Soft polyurethane tubes, 3.2 mm outside and 2.2 mm inside, push onto moulded nozzles in a water-driven toy, and something has to stop them creeping off. Going along the nozzle towards its tip there is a groove 3.1 mm in diameter and 1.2 mm wide, a 3.6 mm ring 0.4 mm wide that the tube's end butts against, a 3.0 mm seat 1.7 mm long, and then a 3.3 mm barb. Pressure peaks at 7 bar, which pushes the tube off with about 6 N, and children will tug on it as well. The part goes on from the side, by hand and wet, after filling, and comes off again for refilling. There are six in each toy, so 360,000 a year.

Squeezing the tube alone would let the clip creep off along with it, so this clip also holds on to the nozzle. It is a U, 2.8 mm thick, with two different bores. The inner 1 mm has a 3.2 mm bore and drops into the groove, which fixes the clip endwise. The outer 1.8 mm has a 3.65 mm bore and closes on the tube over its seat. Stretched over 3.0 mm, the tube's wall is about 0.40 mm thick; the clip leaves 0.325 mm, a squeeze of nearly a fifth.

The mouth is 2.4 mm wide at the groove, so each arm springs 0.35 mm to pass. A slot behind the bore lengthens the arms to about 6.3 mm, which keeps the strain to 1.5 × 1.4 × 0.35 / 6.3² = 1.9%, within what ABS takes in a snap. The rounded back gives a thumb something to push. An open-and-shut mould is enough.

The model, in CadQuery:

```python
"""Tube clip. Its inner cheek, on +z, sits in the nozzle's groove; the outer one squeezes the tube's wall on its seat by a fifth."""

import cadquery as cq

CLIP = 2.8
RING_D = 3.6
GROOVE_D = 3.1


def symmetric(*half):
    """A sketch from its right half."""
    return cq.Workplane("XY").polyline([*half, *((-x, y) for x, y in reversed(half))]).close()


clip = (
    cq.Workplane("XY")
    .moveTo(-3.2, -2.6)
    .lineTo(3.2, -2.6)
    .lineTo(3.2, 4)
    .threePointArc((0, 7.2), (-3.2, 4))
    .close()
    .extrude(CLIP / 2, both=True)
    .edges("|Z and <Y")
    .fillet(0.8)
)

for d, mouth, top in ((GROOVE_D + 0.1, GROOVE_D / 2 - 0.35, CLIP), (RING_D + 0.05, RING_D / 2 - 0.2, 0.4)):
    seat = cq.Workplane("XY").circle(d / 2).extrude(CLIP + top)
    entry = symmetric((mouth + 0.6, -2.7), (mouth, -1.7), (mouth, 0)).extrude(CLIP + top)
    clip = clip.cut(seat.union(entry).translate((0, 0, -CLIP)))

clip = clip.cut(symmetric((0.7, 0), (0.7, 2.5), (1.8, 3.2), (1.8, 4.6), (0.8, 5.6)).extrude(CLIP, both=True))

result = clip
```
